This is the removable outer flange of a drone's main wheel. It holds the tyre on, and comes off to change it.

- Datum: the wheel's axis, at the hub's outer face.
- Hub: 96 mm across under the tyre, 94 mm at its face. The fixed flange on the other side is 106 mm across.
- Screws: six M5 on a 64 mm circle clamp flange, hub and brake drum.
- Valve: 7 mm across, parallel to the axis, on the same circle, midway between two screws. The hub has six 16 mm holes there.
- Bearing: 40 mm outside, flush with the hub's face. The flange keeps it from moving out.
- Axle head: 22 mm across, stands 4.5 mm out of the hub and doesn't turn.
- Load: 2.7 kN sideways from the tyre in a hard landing.
- Water, grit and brake dust. 48 a year.

The flange is a flat disc, 8 mm thick. At 106 mm across it matches the fixed flange, and 6 mm stands out beyond the hub. The hub backs it only against a push inward. The tyre pushes it outward, and then only the screws hold it.

If half the rim takes the 2.7 kN at its edge, the arm to the screws' circle is 53 - 32 = 21 mm, and the moment 2700 x 21 = 56 700 N mm. Half that circle is 100 mm long, of which the holes leave 36 mm. A 3 mm plate would see 56 700 / (36 x 1.5) = 1050 MPa there, nearly four times the 276 MPa yield of 6061-T6.

A hard landing would bend such a disc outward and let the tyre off. At 8 mm the stress comes down to 56 700 / (36 x 10.67) = 148 MPa.

The wheel's designer is asked for M5 x 45 screws in place of the 40 mm ones, which would end at the drum's face and hold nothing. The longer ones reach 5 mm into the drum's threads.

The 30 mm centre hole clears the axle's head by 4 mm all round and still covers the bearing's outer ring. Six 5.5 mm holes take the screws. Between them are six 16 mm holes that match the hub's. The valve lies in one, and with all six alike the disc fits in any position. The valve's end is 5 mm below the disc's face, so the pump's hose needs a screw-on end less than 16 mm across.

It is cut by laser, tumbled to take off the sharp edges near the tyre, and painted.

The model, in build123d:

```python
"""Wheel rim. z runs along the wheel's axis, and z = 0 is the middle of the disc's thickness, half that thickness out from the hub's face."""

import math
from build123d import *

CLEAR = {3: 3.4, 4: 4.5, 5: 5.5, 6: 6.6, 8: 9, 10: 10.2}  # holes for screws
RIM_D = 106


def ring_of(d, count, start=0):
    """Points on a bolt circle."""
    return [(d / 2 * math.cos(a), d / 2 * math.sin(a)) for a in (math.radians(start + 360 * k / count) for k in range(count))]


def disc(centre, d):
    return Face(Wire.make_circle(d / 2, Plane((*centre, 0))))


RIM_T = 8  # the tyre bends the disc outward from the screws' circle
VALVE_ANGLE = 30
WHEEL_PCD = 64
WHEEL_BOLTS = ring_of(WHEEL_PCD, 6)
WHEEL_HOLES = ring_of(WHEEL_PCD, 6, VALVE_ANGLE)
WHEEL_HOLE_D = 16


def wheel_holes():
    return [*((at, CLEAR[5]) for at in WHEEL_BOLTS), *((at, WHEEL_HOLE_D) for at in WHEEL_HOLES)]


outline = disc((0, 0), RIM_D)
thickness = RIM_T
holes = [((0, 0), 30), *wheel_holes()]
cut_outs = ()

with BuildPart() as plate:
    with BuildSketch():
        add(outline)
        for cut_out in cut_outs:
            add(cut_out, mode=Mode.SUBTRACT)
        for centre, d in holes:
            with Locations(tuple(centre)):
                Circle(d / 2, mode=Mode.SUBTRACT)
    extrude(amount=thickness / 2, both=True)

result = plate.part
```
